Please close the left half of the housing's front, which hides the control board, 24 V wiring and air lines. The mains wiring is in the same housing, behind the right half. Measure x leftward from the machine's middle and z from the bench.

The frame is flat, with M4 threads at x = 22 and 410, z = 115, 216 and 317. It ends at x = 432 and z = 416, right under the overhanging stacker heads. The right-hand panel begins at the middle. The base's deck is at z = 22, and the end post covers x = 402 to 432.

The robot's tongue enters the housing just above the deck. With its cable it reaches z = 30, and at the end of its travel x = 376. A regulator knob, a 66 mm disc, sits in the panel's plane at x = 136, z = 374; a fingertip turns it by its rim, from the side nearer the middle. Expect splashes and wiping with 70% ethanol. The panel must be earthed through the frame. 100 a year.

Everything this panel meets lies in one plane, so it is a flat sheet without bends: 5052-H32, 2 mm thick, laser-cut, brushed to break the edges and powder coated. The coat insulates, so it is masked at the screw seats, where the screws earth the panel.

The inner edge stops 0.4 mm short of the machine's middle, which leaves a 0.8 mm joint if the other panel does the same.

The lower edge is at z = 34, 4 mm above the tongue's cable. This opening ends at x = 402, 26 mm past the tongue's furthest point. Outside it, a 30 mm wide leg runs down to just above the deck and covers the end post.

The top edge is at z = 415.5 and the leg's foot at z = 22.5, so the panel is 393 mm high. The space between the deck and the heads is 394 mm, and the coat adds up to 0.1 mm at each edge, so a panel of the full height wouldn't go in. This one has 0.5 mm at each end before coating and at least 0.4 mm after it.

The knob's hole is 68 mm, which gives the disc 1 mm all round. An 18 mm notch breaks into its inner side and reaches 11 mm past the hole's edge, so a fingertip can get at the rim. Six 4.5 mm holes take the M4 screws.

The part in OpenSCAD (millimetres):

```openscad
// Left panel.

$fn = 96;

CLEAR_4 = 4.5;  // clearance hole
WIDTH = 864;
PANEL_T = 2;
DECK = 22;
BEAM_TOP = 416;
END_GAP = 0.5;  // under the heads and over the deck, so that the coated panel goes in
PANEL_EDGE = 22;
PANEL_ROWS = [115, 216, 317];
SLOT_X = 402;  // the carriage's tongue runs under the front panels
SLOT_TOP = 34;
SLOT_R = 4;
KNOB_X = -136;
KNOB_Z = 374;
KNOB_D = 66;
side = -1;

module outline() {
    // rounds the slot's inner corner only
    offset(r = -SLOT_R) offset(delta = SLOT_R)
        polygon([
            [side * 0.4, SLOT_TOP],
            [side * SLOT_X, SLOT_TOP],
            [side * SLOT_X, DECK + END_GAP],
            [side * WIDTH / 2, DECK + END_GAP],
            [side * WIDTH / 2, BEAM_TOP - END_GAP],
            [side * 0.4, BEAM_TOP - END_GAP]
        ]);
}

rotate([90, 0, 0])
    linear_extrude(PANEL_T)
        difference() {
            outline();
            translate([KNOB_X, KNOB_Z])
                circle(d = KNOB_D + 2);
            // finger notch at the knob's rim
            translate([KNOB_X + KNOB_D / 2 + 3, KNOB_Z])
                circle(d = 18);
            for (x = [PANEL_EDGE, WIDTH / 2 - PANEL_EDGE], z = PANEL_ROWS)
                translate([side * x, z])
                    circle(d = CLEAR_4);
        }
```
